A grinding chamber has a slot in its roof and another in its floor, through which each grinding head is pushed in from the rear; this part shuts the slot behind the head once it is in place. The decks are 12 mm thick, and the slot is 208 mm wide, from a round end centred on the spindle's axis to the deck's rear edge 561 mm behind it, where a sponge strip seals. A spindle housing of 180 mm diameter slides up and down in the round end, and a ring on the chamber side already covers the slot to 125 mm from the axis. On the outer side the head's slide comes within 10 mm of the deck. The chamber is full of abrasive dust and an estimated 1.5 kPa below the room's pressure; 80 are needed a year.

I lay a flat cover on the outer side of the deck, where the chamber's suction presses it on. It is 260 mm wide, so it laps the slot by 26 mm on each side, and it ends flush with the deck so that the sponge strip meets both edges.

The head is already there when the cover is fitted. Its front edge therefore stops at the spindle's axis, with a half-round notch of 184 mm diameter that clears the housing by 2 mm. It can be slid in from behind.

Only 10 mm is free under the slide. Sheet of 4 mm with M6 button heads of 3.3 mm takes 7.3 mm. Across the slot the suction bends it with 0.0015 x 208² / 8 / (4² / 6) = 3 N/mm², so thicker sheet would gain nothing.

S235 cut by laser and painted needs no tooling for 80 a year. Four screws hold it, 14 mm outside the slot.

The part in OpenSCAD (millimetres):

```openscad
// Slot filler. The spindle's axis stands at y = 175, and y runs to the rear.
// z = 0 lies on the deck's outer side, and z points away from the chamber.

$fn = 96;

COL_Y = 740;
SLOT_X = 104;
DECK_BACK = COL_Y - 4;
WHEEL_Y = 175;
QUILL_D = 180;
CLEAR = 6.6;  // M6
FILLER_T = 4;
eps = 0.01;

module oblong(u, v, r) {
    translate([u[0], v[0]])
        offset(r) offset(delta = -r)
            square([u[1] - u[0], v[1] - v[0]]);
}

module drill(d, depth) {
    translate([0, 0, -eps])
        cylinder(d = d, h = depth + 2 * eps);
}

module wheel_room(radius, depth) {
    translate([0, WHEEL_Y, 0])
        drill(2 * radius, depth, $fn = 360);
}

difference() {
    linear_extrude(FILLER_T)
        oblong([-SLOT_X - 26, SLOT_X + 26], [WHEEL_Y, DECK_BACK], 4);

    wheel_room(QUILL_D / 2 + 2, FILLER_T);

    // Clearance holes for the screws
    for (x = [-SLOT_X - 14, SLOT_X + 14], y = [345, 690])
        translate([x, y, 0])
            drill(CLEAR, FILLER_T);
}
```
